Between the arches on a cabinet door's front stand slim oak bars, three to a door and 18,000 a year. Each is glued into a trench in the door's MDF slab, 32.2 mm wide and 2 mm deep, and its face must be flush with a facing that lies 6 mm thick on the slab. Above and below, that facing ends in legs 32 mm wide, 410 mm apart, with 3 mm, 45 degree bevels on both sides. The bar has an opening on either side, is seen from the front and gets wiped and knocked.

To reach the trench's floor and still finish flush, the bar is 2 + 6 = 8 mm thick. At 32 mm wide it has 0.1 mm of play on each side in the trench, which sets its position and gives glue faces along its edges as well as below.

Both front edges carry a 3 mm bevel that continues those of the legs, and the face between them is 26 mm wide. Below the bevels, 3 mm of upright edge shows above the slab.

Solid oak is right here, because the bevels would cut through any veneer. The grain runs along the 410 mm length, so only 32 mm moves with humidity. The section is the same throughout and symmetrical, so the bar is sawn from moulded strip and can't be fitted the wrong way up.

The part in OpenSCAD (millimetres):

```openscad
// Facing muntin.

$fn = 96;

WIDTH = 1410;
CASE_H = 555;
BOARD = 15;
INNER_W = WIDTH - 2 * BOARD;
INNER_H = CASE_H - 2 * BOARD;
GAP = 3;
DOOR_W = (INNER_W - 4 * GAP) / 3;
DOOR_H = INNER_H - 2 * GAP;
FACING_T = 6;
ARCHES = 4;
ARCH_MARGIN = 32;
ARCH_R = 8;
ARCH_BEVEL = 3;
ARCH_PITCH = (DOOR_W - ARCH_MARGIN) / ARCHES;
ARCH_W = ARCH_PITCH - ARCH_MARGIN;
ARCH_H = DOOR_H - 2 * ARCH_MARGIN;
// stiles and muntins run between these heights
ARCH_SPRING = (ARCH_H - ARCH_W) / 2;
ARCH_FOOT = ARCH_R - ARCH_H / 2;
STILE_L = ARCH_SPRING - ARCH_FOOT;
TRENCH_DEPTH = 2;                                 // the muntins are let into the slab
width = ARCH_MARGIN;
thickness = FACING_T + TRENCH_DEPTH;

linear_extrude(height = STILE_L, center = true)
    polygon([
        [-width / 2 + ARCH_BEVEL, 0],
        [width / 2 - ARCH_BEVEL, 0],
        [width / 2, ARCH_BEVEL],
        [width / 2, thickness],
        [-width / 2, thickness],
        [-width / 2, ARCH_BEVEL]
    ]);
```
